Job: carry two servo drives, a safety controller and a circuit board above the floor of a mobile robot, about 1.3 kg in all. The drives shed heat through their feet.

Take the first of the four support bosses as datum, x forward, y left. The bosses have M5 threads at x 0 and 36, y 0 and 116. A rib of the floor runs 3 mm below their tops.

- Drives: centres at x 24, y -59 and -25, with M4 screws at ±50 in x, feet 3 mm thick.
- Controller: centre x 18, y 60, M4 at ±56 in y.
- Board: above the controller on M3 studs 6 mm long, at x 18 ±41, y 60 ±56.

A steel link's bracket stands from x 68 forward, between y -3 and 77. Allow for 3 g shocks. Yearly need: 400.

Only 3 mm is left over the rib, and nuts under the tray couldn't be reached once it is on its bosses, so every unit is screwed into the tray itself. At 4.76 mm the plate holds more than one diameter of M4 thread, and the board's 6 mm studs stick out by 1.2 mm, clear of the rib. Aluminium spreads the drives' heat.

The drives hang out beyond the bosses, on average by 42 mm. At 3 g that is about 0.8 N m. Along the bosses the plate is 98 mm wide, less two 5.5 mm holes, which gives some 2.5 MPa, so a fifth boss isn't needed.

The outline is 112 x 199 mm and leaves 6 mm from the outer threads to the edge. Its front edge steps back by 14 mm beside the link's bracket and passes it with 2 mm to spare. A flat laser-cut blank, tapped afterwards, needs no bending or milling.

The part in CadQuery (millimetres):

```python
"""Front tray, drawn in the robot's axes: the first boss is at x 232, y 181, and z 0 is the tray's underside."""

import cadquery as cq

SIDES = (1, -1)  # left, right
TRAY_T = 4.76
TRAY = [(200, 104), (312, 104), (312, 174), (298, 174), (298, 303), (200, 303)]
TRAY_FIX = [(232, 181), (268, 181), (232, 297), (268, 297)]
DRIVES = {"turn": (256, 122), "lift": (256, 156)}  # x, y
DRIVE_FIX = 50
SAFETY_BOARD = (250, 241, 92, 122)  # x, y, length, width
CONTROLLER_FIX = 56
M5_CLEARANCE = 5.5


def corners(size, centre=(0, 0)):
    return [(centre[0] + a * size[0] / 2, centre[1] + b * size[1] / 2) for a in SIDES for b in SIDES]


x, y, length, width = SAFETY_BOARD
CONTROLLER_HOLES = [(x, y + s * CONTROLLER_FIX) for s in SIDES]
BOARD_HOLES = corners((length - 10, width - 10), (x, y))
DRIVE_HOLES = [(x + s * DRIVE_FIX, y) for x, y in DRIVES.values() for s in SIDES]

result = (
    cq.Workplane("XY")
    .polyline(TRAY)
    .close()
    .extrude(TRAY_T)
    .edges("|Z")
    .fillet(3)
    .faces(">Z")
    .workplane(origin=(0, 0, 0))
    .tag("top")
    .pushPoints(TRAY_FIX)
    .hole(M5_CLEARANCE)
    .workplaneFromTagged("top")
    .pushPoints(DRIVE_HOLES + CONTROLLER_HOLES)
    .hole(4)
    .workplaneFromTagged("top")
    .pushPoints(BOARD_HOLES)
    .hole(3)
)
```
